Behind the sloping front wall of an unmanned carrier, a post on each side supports the deck and backs up the bracket of a wheel guard. It leans 19 degrees forward from the vertical. Measured along its axis from the middle of that bracket, it ends on a level 40 mm wide frame arm 479 mm below and under a level 30 mm wide deck bar 214 mm above. Two M8 bolts pass right through it from behind into the bracket, 58 mm above and below the middle, and the 2 mm wall sheet is held to its front face by M6 screws 171 and 415 mm below. Expect 1.8 kN straight down in a jolt, knocks from the guard, and mud; yearly need is 20.

Along the lean, 1.8 kN becomes 1.9 kN, or 13 MPa at the bolt holes of a 30 x 30 x 2 tube of S235. Its width also matches the deck bar above to within 2 mm. Both ends are mitred at 19 degrees, so they sit flat on level neighbours for welding; the cut is then 32 mm long, inside the 40 mm of the frame arm.

The bolts decide the rest. Tightening an M8 across a hollow tube with 2 mm walls would squeeze it in, and the guard would work loose. I drill 16.25 mm holes through both walls for welded-in sleeves of 16 mm, which carry the clamping force from face to face. The wall's screws get countersunk seats for rivet nuts in the front face only, so the sheet lies flat on the post.

CAD program (build123d, mm):

```python
"""Slant post. Z runs up the wall from the guard block's middle."""

from itertools import pairwise
from math import cos, radians, sin, tan
from build123d import *

TUBE, LIGHT, TUBE_WALL = 40, 30, 2
NUT_HOLE = 9
NUT_HEAD = 11
RAIL_Z = 255
DECK_Z = 960
RAIL_TOP = RAIL_Z + TUBE / 2
CRUSH_M8 = (9, 16)
SKIN = 2
SLANT = 19
BLOCK_Z = 722
BLOCK_BOLTS = 116
X, Y, Z = Vector(1, 0, 0), Vector(0, 1, 0), Vector(0, 0, 1)
CUT = Mode.SUBTRACT
SIDES = (-1, 1)


def seat(point, way):
    """A place whose Z points the given way: a screw's head lies on that side."""
    return Plane(point, z_dir=way).location


POST_BEHIND = SKIN + LIGHT / 2
WALL_ROW = (330, 560)


def rounded(points, closed=True):
    """Lines and arcs through corners (x, y) or (x, y, radius); in space (x, y, z, radius)."""
    spots = [Vector(*p[:3]) if len(p) > 3 else Vector(*p[:2]) for p in points]
    edges, ends = [], []
    for k, (p, at) in enumerate(zip(points, spots)):
        r = p[-1] if len(p) > 2 and (closed or 0 < k < len(points) - 1) else 0
        if r:
            a, b = (spots[k - 1] - at).normalized(), (spots[(k + 1) % len(spots)] - at).normalized()
            half = radians(a.get_angle(b)) / 2
            ends.append((at + a * (r / tan(half)), at + (a + b).normalized() * (r / sin(half) - r), at + b * (r / tan(half))))
        else:
            ends.append((at,))
    for here, there in pairwise(ends + ends[:closed]):
        edges += [Edge.make_three_point_arc(*here)] if len(here) > 1 else []
        edges += [Edge.make_line(here[-1], there[0])] if (here[-1] - there[0]).length > 1e-4 else []
    return Wire(edges)


def plate(points, lo, hi, plane=Plane.XY, mode=Mode.ADD):
    """An outline on a plane, extruded from lo to hi along the plane's normal."""
    with BuildSketch(plane.offset(lo)) as outline:
        add(Face(rounded(points)))
    extrude(outline.sketch, amount=hi - lo, dir=plane.z_dir, mode=mode)


def oblong(xs, ys, r=0):
    return [(xs[0], ys[0], r), (xs[1], ys[0], r), (xs[1], ys[1], r), (xs[0], ys[1], r)]


def span(size, middle=0):
    return middle - size / 2, middle + size / 2


def block(xs, ys, zs, r=0, along="z", mode=Mode.ADD):
    """A box between limits, with the edges along one axis rounded."""
    plane, a, b, (lo, hi) = {"z": (Plane.XY, xs, ys, zs), "x": (Plane.YZ, ys, zs, xs), "y": (Plane.XZ, xs, zs, (-ys[1], -ys[0]))}[along]
    plate(oblong(a, b, r), lo, hi, plane, mode)


def turned(points, place=Location(), mode=Mode.ADD):
    """A half section (radius, z) revolved about the place's Z."""
    with BuildSketch(Plane(place * Plane.XZ.location)) as half:
        add(Face(rounded(points)))
    revolve(half.sketch, Axis(place.position, Plane(place).z_dir), mode=mode)


def bores(places, d, depth):
    """A hole under each place."""
    add([p * Pos(0, 0, -depth) * Solid.make_cylinder(d / 2, depth) for p in places], mode=CUT)


def holes(points, d, way=Z, length=200):
    """A through hole at each point."""
    bores([seat(Vector(p) + way * (length / 2), way) for p in points], d, length)


def box_tube(size, lo, hi, along, wall=TUBE_WALL, wide=None):
    """EN 10219 hollow section on one of the axes."""
    for less, r, mode in ((0, 2 * wall, Mode.ADD), (2 * wall, wall, CUT)):
        limits = [span((wide or size) - less), span(size - less)]
        limits.insert("xyz".index(along), (lo, hi))
        block(*limits, r, along, mode)


def nut_section(depth, *bore):
    return [(NUT_HEAD / 2, 0), (NUT_HOLE / 2, (NUT_HOLE - NUT_HEAD) / 2), (NUT_HOLE / 2, -depth), *bore]


def nut_seats(size, points, ways):
    """Countersunk holes for rivet nuts, in the walls that face the given ways."""
    for point in points:
        for way in ways:
            turned(nut_section(5, (0, -5), (0, 0)), seat(Vector(point) + way * (size / 2), way), CUT)


def frame_tube(size, lo, hi, along, **rows):
    """A tube with rows of rivet nut seats: fore=, aft=, top=, under= and sides= give their stations."""
    faces = dict(fore=[X], aft=[-X], top=[Z], under=[-Z], sides=[Y, -Y])
    box_tube(size, lo, hi, along)
    for face, row in rows.items():
        nut_seats(size, [dict(x=X, y=Y, z=Z)[along] * k for k in row], faces[face])


middle = BLOCK_Z + POST_BEHIND * sin(radians(SLANT))
with BuildPart() as post:
    frame_tube(LIGHT, -600, 300, "z", fore=[(z - BLOCK_Z) / cos(radians(SLANT)) for z in WALL_ROW])
    holes([(0, 0, s * BLOCK_BOLTS / 2) for s in SIDES], CRUSH_M8[1] + 0.25, X)
    for z, keep in ((RAIL_TOP, Keep.TOP), (DECK_Z - LIGHT, Keep.BOTTOM)):
        split(bisect_by=Plane(Rot(0, -SLANT, 0) * Pos(0, 0, z - middle)), keep=keep)

result = post.part
```
